Distances are from the end that turns on a flat bronze thrust pad.

- Job: carry a magnet rotor, a switch cam and a pointer in the dry chamber of a level gauge, all in fixed angular relation.
- Rotor: 6 mm bore, 2 mm cross pin at 9.5 mm.
- Bushes, about 6.01 mm bore: 13.5 to 18.5 mm and 35.5 to 40.5 mm.
- Cam: 6 mm bore, held by an M3 set screw at 28.65 mm, on the side opposite the pointer's tip.
- Pointer: 1 mm sheet, underside at 46.5 mm, square to the cross pin; M3 washer 0.5 mm thick and cap nut with 3.6 mm of depth.
- Torque: 20 N mm at most; thrust up to an estimated 25 N, with little friction allowed.
- 3,000 a year.

Torque is tiny, so free-cutting 303 stainless is strong enough unhardened and stays clean in a closed chamber. The shaft is turned, then its journal is ground to 5.96 mm.

The lower end is coned to a 1 mm flat, which keeps thrust friction near 1 N mm. The cross-pin hole is reamed first and then indexes the shaft for milling, so rotor, cam and pointer agree.

The cam screw lands on a flat 3 mm long and 2.5 mm from the axis; any burr it raises stays below the journal's surface, and the cam can be drawn off again. The pointer sits on a shoulder and is keyed by two flats 4 mm apart. They are only 0.8 mm high, less than the pointer's 1 mm, so the nut clamps the pointer and not the key. Above them an M3 stud ends at 51 mm, 3 mm into the cap nut, with a relief at its root so the nut's thread runs clear.

The part in FreeCAD (millimetres):

```python
"""Pointer shaft."""

import FreeCAD as App
import Part
from FreeCAD import Vector

WALL_Z = 21
WALL_T = 4
FLOOR_Z = WALL_Z + WALL_T
POINTER_Z = 73
KEY_AF = 4
KEY_H = 0.8
BORE = 6
SHAFT_D = 5.96
POINT_D = 1
END_PLAY = 0.5
CROSS_PIN_D = 2
THRUST_T = 1.5
HOLDER_L = 13.5
HOLDER_PIN_AT = 10
MAGNET_GAP = 1
FOLLOWER_Z = FLOOR_Z + MAGNET_GAP
SHAFT_SUNK = THRUST_T - MAGNET_GAP
PLATE_T = 4
PLATE_Z = FOLLOWER_Z + HOLDER_L + END_PLAY
DECK_Z = PLATE_Z + PLATE_T
POINTER_SHAFT_L, POINTER_STUD, RELIEF_D, RELIEF_W = POINTER_Z - FLOOR_Z - THRUST_T, 4.5, 2.3, 1
CAM_T = 6
CAM_SCREW_AT = 9
FLAT = 2.5
FLAT_L = 3
SWITCH_T = 10.3
SWITCH_Z = DECK_Z + SWITCH_T / 2
CAM_Z = SWITCH_Z - CAM_T / 2
FLAT_AT = CAM_Z + CAM_SCREW_AT - FLOOR_Z - THRUST_T


def ring(outside, inside, thickness):
    return Part.makeCylinder(outside / 2, thickness).cut(Part.makeCylinder(inside / 2, thickness))


def shaft(length):
    """From its point, with the hole for the holder's pin."""
    part = Part.makeCylinder(SHAFT_D / 2, length)
    point = min(part.Edges, key=lambda e: e.CenterOfMass.z)
    part = part.makeChamfer((SHAFT_D - POINT_D) / 2, [point])
    pin_at = Vector(0, -BORE / 2, HOLDER_PIN_AT - SHAFT_SUNK)
    return part.cut(Part.makeCylinder(CROSS_PIN_D / 2, BORE, pin_at, Vector(0, 1, 0)))


part = shaft(POINTER_SHAFT_L + KEY_H)
# for the cam's screw
part = part.cut(Part.makeBox(BORE, BORE, FLAT_L, Vector(-FLAT - BORE, -BORE / 2, FLAT_AT - FLAT_L / 2)))
part = part.fuse(Part.makeCylinder(3 / 2, POINTER_STUD, Vector(0, 0, POINTER_SHAFT_L))).removeSplitter()
for y in (-KEY_AF / 2 - BORE, KEY_AF / 2):
    part = part.cut(Part.makeBox(BORE, BORE, KEY_H, Vector(-BORE / 2, y, POINTER_SHAFT_L)))
stud_end = max(part.Edges, key=lambda e: e.CenterOfMass.z)
part = part.makeChamfer(0.4, [stud_end])
part = part.cut(ring(BORE, RELIEF_D, RELIEF_W).translated(Vector(0, 0, POINTER_SHAFT_L + KEY_H)))

result = part.removeSplitter()
Part.show(result)
```
